This block turns on a desktop arm's vertical joint and carries the horizontal shoulder motor. Its mouth is z = 0.

It presses over a closed gearbox, Ø64 × 27, with its top 3 mm tapered at 45° and nine crush ribs, 0.2 proud, below z = 15. The gearbox's hub, Ø43.4, stands still and rises to z = 29. The gearbox has slots 8 wide and 2.5 deep, from z = 16 up, at 195°, 255° and 315°, and M3 threads at z = 20 at 15°, 75° and 135°.

The motor axis lies at z = 60.5 along y. A Ø70 motor plate sits at y = −42 (four M3 on Ø62, Ø55.7 spigot). Behind it come a motor 42.3 square and 60 long and a board to y = 29, corners 28.04 from the axis. Motor wires loop out at +x; bus plugs draw upward near y = 26. A 4 mm bus cable runs forward over the barrel's upper +x side and is tied there. At mid-travel, index grooves here meet those of the stand below, at 60°, and of the upper arm in front, at +x. A Ø65 × 3 fan cover closes the rear, its rim flush at y = 39, with two M3 screws 55 apart, one above the other. Its fan, 40 square, reaches in to y = 32.6, and the fan's screws to y = 27.6.

Loads are 11.5 N m on the column and 13.9 on the barrel. Up to 7 W of heat must escape. We need 100 a year.

Two Ø70 cylinders in a T follow from the gearbox below and the motor plate in front. It is printed in PLA with the column's mouth on the bed, so that socket and keys stand upright.

The socket leaves 3 mm of wall round the gearbox and stops on its taper. Three keys carry the torque: 11.5 / (3 × 0.031) = 124 N each on about 20 mm² of flank, or 6 MPa. Three countersunk screws only hold it down.

The barrel's bore is Ø56 for the spigot, with reliefs for the board's corners. A 21 × 16 window on top lets the bus plugs out, and one 20 × 28 at the side the motor wires. Four slots, 20 × 4.2, beside the motor let out the air that has passed board and motor. By area that is about a quarter of the fan's air: the slots open 320 mm², and the two windows, which let the rest out sooner, 896 mm². At the rear, the cover's rim sits flush in a recess, and two lintels across the bore hold the inserts for its screws.

CAD program (FreeCAD, mm):

```python
"""Shoulder housing."""

import math

import FreeCAD as App
import Part
from FreeCAD import Vector

BARREL_D = 70  # column and barrel
LEAD_IN = 0.4
SLIP = 0.3
TICK = (1, 0.5, 5)  # index grooves, in line when a joint stands at the middle of its travel: width, depth, length
M3_HOLE = 3.4
M3_SINK = 6.8
INSERT_D, INSERT_L, SHORT_INSERT_L, INSERT_BOSS_D = 4, 5, 4, 8
ARM_MOTOR_L = 48  # a shorter motor elsewhere in the arm; here it only places the cable saddle, 60 - 48 = 12 behind the column's axis
SHOULDER_MOTOR_L = 60
RIM_PCD = 62
BORE_D, RELIEF_SIDE, RELIEF_CORNER = 56, 50.5, 8
WINDOW_W, LOOP_WINDOW = 20, (-16, 12)  # the motor lead's window, from the motor's back
HOUSING_D = 64
HOUSING_H = 27
HOUSING_CONE = 3
HOUSING_KEY, HOUSING_KEY_Z, HOUSING_KEY_ANGLES = (8, 2.5), 16, (195, 255, 315)  # width, depth
HOUSING_SCREW_Z, HOUSING_SCREW_ANGLES, HOUSING_SCREW_SUNK = 20, (15, 75, 135), 0.2  # on the sides that the arm's weight lifts
BUS_D = 4
BRIDGE_T, TIE_SLOT, SADDLE_L = 3, (1.8, 3.6), 9  # a tie goes round the cable and a printed bridge as wide as it
SADDLE_H = TIE_SLOT[0] + BRIDGE_T
TEE_AXIS, TEE_FRONT, TEE_REAR = 60.5, 42, 39
TOP_WINDOW_W, TOP_WINDOW_Y, TOP_WINDOW_END = 21, 12, 28
PLUG_ROOM = (18, 4)  # under an edge of the window, to draw the bus plugs
SHOULDER_PLUG_ROOM = (TOP_WINDOW_END, 32.5)
COLUMN_BORE_D = 55
TEE_TIE_ANGLE = 60  # saddle of the outgoing cable, from the barrel's top
CAP_D, CAP_T, CAP_SCREWS, LINTEL_T, LINTEL_GAP = 65, 3, 55, 5.5, 46
VENTS, VENT_SLOT, VENT_PITCH, VENT_Y = 4, (20, 4.2), 8, -21  # floors and ceilings lie on whole layers
MIDDLE = [0, 0, 180, 270, 180, 0]  # for each of the arm's six joints: the turning part's angle on its motor plate at the middle of its travel
FIXED_TICK = [60, 270, 270, 0, 270, 270]  # where each joint's index groove lies, round its plate
CUP_TICK = [angle - middle for angle, middle in zip(FIXED_TICK, MIDDLE)]
R = BARREL_D / 2
ORIGIN, X, Y, Z = Vector(0, 0, 0), Vector(1, 0, 0), Vector(0, 1, 0), Vector(0, 0, 1)
TEE_MOUNT = App.Placement(Vector(0, -TEE_FRONT, TEE_AXIS), App.Rotation(Z, -X, -Y, "ZXY"))
CAP_SEAT = App.Placement(Vector(0, TEE_REAR - CAP_T, TEE_AXIS), App.Rotation(X, -90))


def placed(shape, place):
    return shape.transformed(place.toMatrix())


def tee_saddle(motor_l):
    foot = App.Placement(Vector(0, motor_l - ARM_MOTOR_L, TEE_AXIS), App.Rotation(Y, TEE_TIE_ANGLE))
    return foot * App.Placement(Vector(0, 0, R), App.Rotation())


def polar(radius, angle):
    return radius * math.cos(math.radians(angle)), radius * math.sin(math.radians(angle))


RIM_AT = [polar(RIM_PCD / 2, 90 * k) for k in range(4)]
CAP_AT = [(0, CAP_SCREWS / 2), (0, -CAP_SCREWS / 2)]
HOUSING_SCREWS = [
    App.Placement(ORIGIN, App.Rotation(Z, angle)) * App.Placement(Vector(R, 0, HOUSING_SCREW_Z), App.Rotation(Y, 90))
    for angle in HOUSING_SCREW_ANGLES
]


def polygon(points):
    return Part.Face(Part.makePolygon(points + points[:1]))


def turned(*outline):
    """A body of revolution about z, from (radius, height) corners."""
    return polygon([Vector(r, 0, z) for r, z in outline]).revolve(ORIGIN, Z, 360)


def blind_hole(d, depth):
    """A hole down from z = 0, with a lead-in."""
    return turned((0, 0), (0, -depth), (d / 2, -depth), (d / 2, -0.3), (d / 2 + 0.3, 0))


def screw_hole(depth):
    """A countersunk hole down from z = 0; the sink runs on upwards, clear of the barrel's side."""
    hole, sink = M3_HOLE / 2, M3_SINK / 2 + HOUSING_SCREW_SUNK
    return turned((0, 1), (sink + 1, 1), (hole, hole - sink), (hole, -depth), (0, -depth))


def tick(angle, sense=1):
    """An index groove in a barrel's side, up or down from z = 0."""
    width, depth, length = TICK
    groove = Part.makeBox(2 * depth, width, length, Vector(R - depth, -width / 2, 0 if sense > 0 else -length))
    return groove.rotated(ORIGIN, Z, angle)


def housing_form():
    """Outside of a reducer housing, and so the socket in a tee: a cone to stop on, and three keyways that carry the torque."""
    radius, (width, depth) = HOUSING_D / 2, HOUSING_KEY
    form = turned((0, 0), (radius, 0), (radius, HOUSING_H - HOUSING_CONE), (radius - HOUSING_CONE, HOUSING_H), (0, HOUSING_H))
    outline = [(radius + 1, HOUSING_KEY_Z - 1), (radius + 1, HOUSING_H), (radius - depth, HOUSING_H), (radius - depth, HOUSING_KEY_Z + depth)]
    key = polygon([Vector(r, -width / 2, z) for r, z in outline]).extrude(Vector(0, width, 0))
    for angle in HOUSING_KEY_ANGLES:
        form = form.cut(key.rotated(ORIGIN, Z, angle))
    return form


def motor_room(depth, motor_l):
    """Behind a motor plate: the bore with reliefs for the board's corners, four insert holes in bosses, and the window of the motor lead."""
    a = RELIEF_SIDE / 2
    b = a - RELIEF_CORNER
    corners = [(a, -b), (a, b), (b, a), (-b, a), (-a, b), (-a, -b), (-b, -a), (b, -a)]
    room = polygon([Vector(x, y, 0) for x, y in corners]).extrude(Vector(0, 0, -depth))
    # the bore's seam lies inside a relief
    bore = Part.makeCylinder(BORE_D / 2, depth, Vector(0, 0, -depth)).rotated(ORIGIN, Z, 45)
    room = room.fuse(bore).removeSplitter()
    room = room.fuse(turned((0, 0), (0, -2 * LEAD_IN), (BORE_D / 2 - LEAD_IN, -2 * LEAD_IN), (BORE_D / 2 + LEAD_IN, 0))).removeSplitter()
    boss = turned((0, 0), (0, -INSERT_L - 4), (INSERT_D / 2, -INSERT_L - 4), (INSERT_BOSS_D / 2, -INSERT_L - 1.5), (INSERT_BOSS_D / 2, 0))
    hole = blind_hole(INSERT_D, INSERT_L + 1.5)
    for x, y in RIM_AT:
        room = room.cut(boss.translated(Vector(x, y, 0)))
    window = Part.makeBox(WINDOW_W, R, LOOP_WINDOW[1] - LOOP_WINDOW[0], Vector(-WINDOW_W / 2, -1.5 * R, -motor_l - LOOP_WINDOW[1]))
    return room.multiFuse([hole.translated(Vector(x, y, 0)) for x, y in RIM_AT] + [window]).removeSplitter()


def saddle():  # on a wall at z = 0, for a cable along y
    block = Part.makeBox(BUS_D, SADDLE_L, SADDLE_H + 1, Vector(-BUS_D / 2, -SADDLE_L / 2, -1))
    return block.cut(Part.makeBox(BUS_D, TIE_SLOT[1], TIE_SLOT[0], Vector(-BUS_D / 2, -TIE_SLOT[1] / 2, 0)))


def vent(z):
    """A slot through the barrel's side, along y."""
    length, height = VENT_SLOT
    r = height / 2
    y0, y1 = VENT_Y - length / 2 + r, VENT_Y + length / 2 - r
    outline = Part.Wire([
        Part.LineSegment(Vector(0, y0, z - r), Vector(0, y1, z - r)).toShape(),
        Part.Arc(Vector(0, y1, z - r), Vector(0, y1 + r, z), Vector(0, y1, z + r)).toShape(),
        Part.LineSegment(Vector(0, y1, z + r), Vector(0, y0, z + r)).toShape(),
        Part.Arc(Vector(0, y0, z + r), Vector(0, y0 - r, z), Vector(0, y0, z - r)).toShape(),
    ])
    return Part.Face(outline).extrude(Vector(R + 1, 0, 0))


def tee_housing(n, motor_l, window_y, plug_room_y, plug_room_h, vents=0):
    """A motor barrel on a column, which is pressed over the closed reducer of joint n and screwed to it."""
    socket, bore = HOUSING_D / 2, COLUMN_BORE_D / 2
    cone = socket - HOUSING_CONE
    length = TEE_FRONT + TEE_REAR
    column = Part.makeCylinder(R, TEE_AXIS).rotated(ORIGIN, Z, 90)
    barrel = placed(Part.makeCylinder(R, length, Vector(0, 0, -length)), TEE_MOUNT)
    tee = column.fuse(barrel).removeSplitter()
    tee = tee.cut(housing_form())
    tee = tee.cut(turned((0, 0), (socket + LEAD_IN, 0), (socket - LEAD_IN, 2 * LEAD_IN), (0, 2 * LEAD_IN)))
    tee = tee.cut(turned((0, HOUSING_H), (cone, HOUSING_H), (bore, HOUSING_H + cone - bore), (bore, TEE_AXIS), (0, TEE_AXIS)))
    for place in HOUSING_SCREWS:
        tee = tee.cut(placed(screw_hole(R - bore), place))
    tee = tee.cut(tick(CUP_TICK[n]))
    tee = tee.cut(placed(motor_room(length, motor_l), TEE_MOUNT))
    tee = tee.cut(placed(tick(FIXED_TICK[n + 1], -1), TEE_MOUNT))
    tee = tee.cut(Part.makeBox(TOP_WINDOW_W, TOP_WINDOW_END - window_y, R + 1, Vector(-TOP_WINDOW_W / 2, window_y, TEE_AXIS)))
    tee = tee.cut(Part.makeBox(*PLUG_ROOM, plug_room_h, Vector(-PLUG_ROOM[0] / 2, plug_room_y - PLUG_ROOM[1] / 2, TEE_AXIS)))
    for k in range(vents):
        tee = tee.cut(vent(TEE_AXIS + (k - (vents - 1) / 2) * VENT_PITCH))
    # two lintels take the cap's inserts
    lintels = Part.makeCylinder(CAP_D / 2, LINTEL_T, Vector(0, 0, -LINTEL_T))
    lintels = lintels.cut(Part.makeBox(CAP_D + 2, LINTEL_GAP, LINTEL_T + 2, Vector(-CAP_D / 2 - 1, -LINTEL_GAP / 2, -LINTEL_T - 1)))
    tee = tee.fuse(placed(lintels, CAP_SEAT)).removeSplitter()
    tee = tee.cut(placed(blind_hole(CAP_D + SLIP, CAP_T).translated(Vector(0, 0, CAP_T)), CAP_SEAT))
    for x, y in CAP_AT:
        tee = tee.cut(placed(blind_hole(INSERT_D, SHORT_INSERT_L + 0.5).translated(Vector(x, y, 0)), CAP_SEAT))
    tee = tee.removeSplitter()
    return tee.fuse(placed(saddle(), tee_saddle(motor_l))).removeSplitter()


result = tee_housing(0, SHOULDER_MOTOR_L, TOP_WINDOW_Y, *SHOULDER_PLUG_ROOM, VENTS)
Part.show(result)
```
